This part carries a machine's control desk and hides its cable.

Heights are from the floor:
- It stands on an 8 mm steel plate.
- It carries the desk's bottom plate, whose underside is at 857 mm and which has a 60 mm hole on the column's axis.
- A 9 mm cable comes in from the rear at 88 mm and goes up into the desk. It passes the wall in a rubber grommet that needs a 16 mm hole in 3 mm material.

People lean on the desk with up to 500 N at 1 m height. The desk shouldn't sway noticeably when a button is pressed. The hall is dry and the part is painted. Output is 20 machines a year, one column each.

A closed tube is stiff in every direction and serves as the cable duct, so I saw it from 80 x 80 x 3 mm square section in S235. The ends are square cuts, 849 mm apart, and are welded to the plates above and below.

Leaning makes 500 N m at the floor. The section modulus, with the tube's rounded corners, is about 22,000 mm³, so the stress is 23 MPa, and the column itself bends less than 1 mm; the give of the floor plate comes on top. A smaller tube would be strong enough, but stiffness is what the operator feels, and the 74 mm inside lies neatly round the 60 mm hole in the desk's bottom.

The 3 mm wall suits the grommet. One 16 mm hole is drilled in the rear wall only, 80 mm above the lower end, which puts it 88 mm above the floor. The other three sides stay plain.

The model, in CadQuery:

```python
"""Desk column. z = 0 is its lower end, 8 mm above the floor; the rear is toward -X."""

import cadquery as cq

PORTAL_GROMMET = (16, 11)
DESK_Z = (860, 940, 1080)
DESK_COLUMN = (80, 80, 3)
DESK_FLOOR = (1110, 1480, 1910, 2600, 8)
DESK_BOTTOM_T = 3
DESK_ENTRY_Z = 88


def hollow_section(w, h, wall, length):
    outer = cq.Workplane("XY").rect(w, h).extrude(length).edges("|Z").fillet(2 * wall)
    inner = cq.Workplane("XY").rect(w - 2 * wall, h - 2 * wall).extrude(length).edges("|Z").fillet(wall)
    return outer.cut(inner)


part = hollow_section(*DESK_COLUMN, DESK_Z[0] - DESK_BOTTOM_T - DESK_FLOOR[4])

# way for the cable
cable_way = (
    cq.Workplane("YZ", origin=(0, 0, DESK_ENTRY_Z - DESK_FLOOR[4]))
    .circle(PORTAL_GROMMET[0] / 2)
    .extrude(-DESK_COLUMN[0])
)

result = part.cut(cable_way)
```
